- Free-running front wheel of a pavement robot. 100 a year.
- Datum: the tyre's middle plane, outward positive.
- Tyre: solid, bore radius 75.3 mm, stretched on to 76.5; its seat runs from −26 to 26. Its tongue needs a well 24 wide and 2 deep.
- Bearing: 35 mm outside, from 5.5 to 21.4, held outward by a DIN 472 circlip.
- Steering parts fill the inside to radius 49, up to 2.5. A fixed shield stands at −27.5.
- A reflector ring (127.4 to 139.8 mm diameter, 3 thick) and a 127 mm cap lie on a floor at 22.5.
- The cap's three hooks, 5 wide, point inward with their backs at radius 48.3, and their catches reach outward to 49.4, behind a face at 19.
- Load: 1 kN at the tyre. Wet, gritty roads. White.

The steering fills the inside, so the web must lie at the outer face, from 19 to 22.5 mm, where it is also the floor for cap and reflector. Everything but the hook holes is round, so I turn it from 6061, mill the hollows and holes, and paint it.

The load acts 20.8 mm inboard of the web's middle and bends it with 20.8 N m. If the web took all of that in bending at the hub's 22 mm radius, it would see 20,800 / (π × 22) × 6 / 3.5² = 147 MPa, about half of yield.

The bearing's seat is 0.02 mm tight. A 2.2 mm shoulder stops the outer ring inboard, and a 37 mm groove takes the circlip.

The barrel is 4.5 mm thick, and 2.5 mm under the well. Three 14 mm holes at 42 mm radius let the hooks through. The recess's edge is broken by 0.3 mm.

The model, in build123d:

```python
"""Front rim."""

import math
from build123d import *

UP = (0, 0, 1)
HANGING = (Align.CENTER, Align.CENTER, Align.MAX)
PRESS = 0.02
EDGE_BREAK = 0.3  # chamfer of a cut edge that a hand meets
FRONT_Y = 167
TYRE_HALF = 28
RIM_R = 76.5
RING_R = 70
CAP_FLOOR_U = 22.5
HOOK_R, HOOK_HOLE = 42, 14  # snap hooks of the front caps
RIM_WALL, FRONT_RIM_U, FRONT_HUB_R = 4.5, -26, 22
WELL_R = 74.5
WELL_HALF = 12
KNUCKLE_Y = 139.5
KNUCKLE_T = 30
SPACER_T = 3
WHEEL_CLIP = (37, 1.5, 1.6)
HUB_U = KNUCKLE_Y + KNUCKLE_T + SPACER_T - FRONT_Y  # where the wheel bearing begins
MOTOR_WALL_U = 19
BEARINGS = {"3202": (15, 21.5, 35, 15.9), "6002": (15, 20.4, 32, 9), "6003": (17, 22.8, 35, 10), "6801": (12, 14.9, 21, 5)}  # bore, inner ring, outside, width


def facing(origin, way, x_dir=None):
    """A place whose Z points this way."""
    return Plane(origin, x_dir=x_dir, z_dir=way).location


def each(points, way):
    return [facing(point, way) for point in points]


def polar(radius, angle, centre=(0, 0)):
    return centre[0] + radius * math.cos(math.radians(angle)), centre[1] + radius * math.sin(math.radians(angle))


def pegs(places, d, length, mode=Mode.ADD):
    """Cylinders that run from each place against its Z."""
    with Locations(*places):
        Cylinder(d / 2, length, align=HANGING, mode=mode)


def holes(places, d, depth):
    pegs(places, d, depth, Mode.SUBTRACT)


def turned(profile):
    """Revolves an outline of (radius, z) about Z."""
    with BuildSketch(Plane.XZ) as half:
        Polygon(*profile, align=None)
    revolve(half.sketch, Axis.Z)


def upright(points, z, way=UP):
    return each([(x, y, z) for x, y in points], way)


RIM_U = TYRE_HALF - 2
RECESS_R = RING_R + 0.1
RIM_FACE = [(RIM_R, -WELL_HALF), (WELL_R, -WELL_HALF), (WELL_R, WELL_HALF), (RIM_R, WELL_HALF), (RIM_R, RIM_U - 1.5), (RIM_R - 1.5, RIM_U),
            (RECESS_R + EDGE_BREAK, RIM_U), (RECESS_R, RIM_U - EDGE_BREAK), (RECESS_R, CAP_FLOOR_U)]
HOOK_HOLES = upright([polar(HOOK_R, 120 * k) for k in range(3)], CAP_FLOOR_U)
WHEEL_SEAT_R, CLIP_U, HUB_SHOULDER = (BEARINGS["3202"][2] - PRESS) / 2, HUB_U + BEARINGS["3202"][3], (15, HUB_U - 2.2)
FRONT_RIM = [(RIM_R - RIM_WALL, FRONT_RIM_U + EDGE_BREAK), (RIM_R - RIM_WALL + EDGE_BREAK, FRONT_RIM_U), (RIM_R - 0.5, FRONT_RIM_U), (RIM_R, FRONT_RIM_U + 0.5),
             *RIM_FACE, (FRONT_HUB_R, CAP_FLOOR_U), (FRONT_HUB_R, RIM_U),
             (WHEEL_SEAT_R + 0.5, RIM_U), (WHEEL_SEAT_R, RIM_U - 0.5), (WHEEL_SEAT_R, CLIP_U + WHEEL_CLIP[2]), (WHEEL_CLIP[0] / 2, CLIP_U + WHEEL_CLIP[2]), (WHEEL_CLIP[0] / 2, CLIP_U),
             (WHEEL_SEAT_R, CLIP_U), (WHEEL_SEAT_R, HUB_U), (HUB_SHOULDER[0], HUB_U), HUB_SHOULDER, (FRONT_HUB_R, HUB_SHOULDER[1]), (FRONT_HUB_R, MOTOR_WALL_U), (RIM_R - RIM_WALL, MOTOR_WALL_U)]

with BuildPart() as rim:
    turned(FRONT_RIM)
    holes(HOOK_HOLES, HOOK_HOLE, CAP_FLOOR_U - MOTOR_WALL_U)

result = rim.part
```
